A crawler swings a blast head from side to side across a steel wall. This part is the arm between the swing drive and the head.

Distances are forward from the swing axis.
- Root clamp: 38 mm bore, from 27 mm behind the axis to 58 mm ahead of it.
- Head clamp: 38 mm bore, from 540 to 614 mm. A plate closes it at 614.
- The drive's peak torque is 160 N·m about the swing axis.
- A 5 mm camera cable must run protected along the arm. It comes up through a 10 mm liner on the swing axis, on the wall side, and leaves on the same side at 519 mm through a grommet for a 10 mm hole.
- Grit, dust and spray; the arm is in plain view.
- Mass counts, since the drive lifts it.
- 60 a year.

Both clamps fix the outside at 38 mm, and the cable wants a hollow inside, so the arm is a drawn tube sawn to length. What is left to choose is metal and wall.

With a 2.5 mm wall the section modulus is 2,323 mm³, and the full 160 N·m gives 69 MPa. 6061-T6 yields at 240, so the peak leaves no lasting bend. For years of reversing its fatigue strength counts, about 97 MPa on smooth metal, and that leaves a margin of only 1.4. Rubbing in the root clamp can halve that strength, to about 48 MPa, which is less than the peak's 69, and anodising lowers it too. So the tube may crack in time: it must be checked for cracks at that clamp's front edge at each service, and changed at the first one. The tube weighs 0.48 kg; the same tube in steel would weigh 1.4 kg.

It is 640 mm long and ends 1 mm short of the plate, so that the clamp and not the tube's end sets the position. Two 10 mm holes on the wall side let the cable in and out. The swing bends the tube sideways, so both holes lie near the neutral line.

Both ends are plugged. The rear end lies flush with the root clamp, and its 33 mm bore, left open, would let grit and spray in to the cable. A push-in plug for a 38 x 2.5 mm tube closes it, set in sealant once the cable is through. It reaches at most 20 mm in, since the cable's hole begins 22 mm from that end. The front end has a plug in sealant too, without a head and sunk flush: the head clamp is split, and its 1 mm gap lets dust in between the tube's end and the plate.

The outside is polished and anodised against weather. A shallow ring groove, 1 mm wide and 0.25 mm deep, runs round it at 510 mm.

The model, in CadQuery:

```python
"""Arm tube. Its origin is where its axis meets the swing axis; X points to the rear, so distances forward are negative, and Z points away from the wall."""

import cadquery as cq

TUBE_D = 38
ARM_WALL = 2.5
ARM_FRONT = -613
ARM_REAR = 27
ARM_SEAM, ARM_SEAM_D = (-511, -510), TUBE_D - 0.5
SHAFT_BORE = 10
CAMERA_LEAD_X = -519

# a bought plug closes each end
tube = (
    cq.Workplane("YZ", origin=(ARM_FRONT, 0, 0))
    .circle(TUBE_D / 2)
    .circle(TUBE_D / 2 - ARM_WALL)
    .extrude(ARM_REAR - ARM_FRONT)
)

# for the camera's cable
cable_holes = (
    cq.Workplane("XY", origin=(0, 0, -TUBE_D / 2))
    .pushPoints([(0, 0), (CAMERA_LEAD_X, 0)])
    .circle(SHAFT_BORE / 2)
    .extrude(6)
)

seam = (
    cq.Workplane("YZ", origin=(ARM_SEAM[0], 0, 0))
    .circle(TUBE_D / 2 + 1)
    .circle(ARM_SEAM_D / 2)
    .extrude(ARM_SEAM[1] - ARM_SEAM[0])
)

result = tube.cut(cable_holes).cut(seam)
```
